In a 60 MHz amplifier a transformer raises the transistor's roughly 5 ohm to the 50 ohm output. Its primary is a single turn; this part is the secondary.

- It delivers 1,350 W into 50 ohm: 260 V and 5.2 A rms.
- It shares a ferrite core with the primary. Heights are from the circuit board's top, and the core's axis is upright.
- Around the axis, a copper sleeve of 18 mm outside diameter belongs to the primary. The core's outer bore is 33 mm.
- The primary's flat strap reaches up to 6.5 mm. The core closes the space at 20 mm.
- The core is 16 mm deep and open at front and back.
- Both ends are soldered in 2.2 mm holes in the 0.8 mm board, 23 mm apart on a line 26 mm from the axis, on one open side.
- 800 a year.

From 50 ohm down to about 5 asks for a turns ratio near 3, since 50 / 3² = 5.6 ohm at full coupling. The real coupling is about 0.79, which steps the voltage up only 2.35 times; tuning capacitors make up the rest of the match. The wire therefore passes each side of the core three times. A helix of 2.5 turns does this together with its two straight leads, and both ends come out on the same side, 23 mm apart.

It is bent from 2 mm copper wire, stiff enough to stand without a former. Silver plating helps because the current runs only in the outer 8 µm or so.

A mean radius of 11.5 mm leaves 1.5 mm of air to the primary's sleeve and 4 mm to the ferrite outside. The straight leads come closer, to 1.9 mm, where they leave the core. The 3.5 mm pitch leaves 1.5 mm between turns. The lowest turn starts with its middle at 9.5 mm, 2 mm clear of the strap, and the top one ends 0.75 mm under the core. The leads turn down to the board with a 4 mm radius, twice the wire's diameter.

CAD program (CadQuery, mm):

```python
"""Secondary winding. Passes each window of the core three times; coupled at 0.79, it steps the voltage up 2.35 times."""

import cadquery as cq

AMP = (96, 140, 0.8)
WINDING = {"wire": 2, "r": 11.5, "pitch": 3.5, "turns": 2.5, "z": 9.5, "lead": 22, "bend": 4}

wire, r, pitch, turns, z, lead, bend = WINDING.values()

# The helix is approximated to a fixed tolerance: drawn ten times as large and scaled down, it is finer
fine = 10
helix = cq.Wire.makeHelix(
    fine * pitch, fine * turns * pitch, fine * r, center=cq.Vector(0, 0, fine * z)
).scale(1 / fine)

path = [helix]
for x, level in ((r, z), (-r, z + turns * pitch)):
    path.append(
        cq.Workplane("YZ", origin=(x, 0, 0))
        .moveTo(-lead - bend, -AMP[2])
        .lineTo(-lead - bend, level - bend)
        .tangentArcPoint((-lead, level), relative=False)
        .lineTo(0, level)
        .wire()
        .val()
    )

winding = (
    cq.Workplane("XY", origin=(r, -lead - bend, -AMP[2]))
    .circle(wire / 2)
    .sweep(cq.Wire.combine(path)[0], transition="transformed")
)

result = winding
```
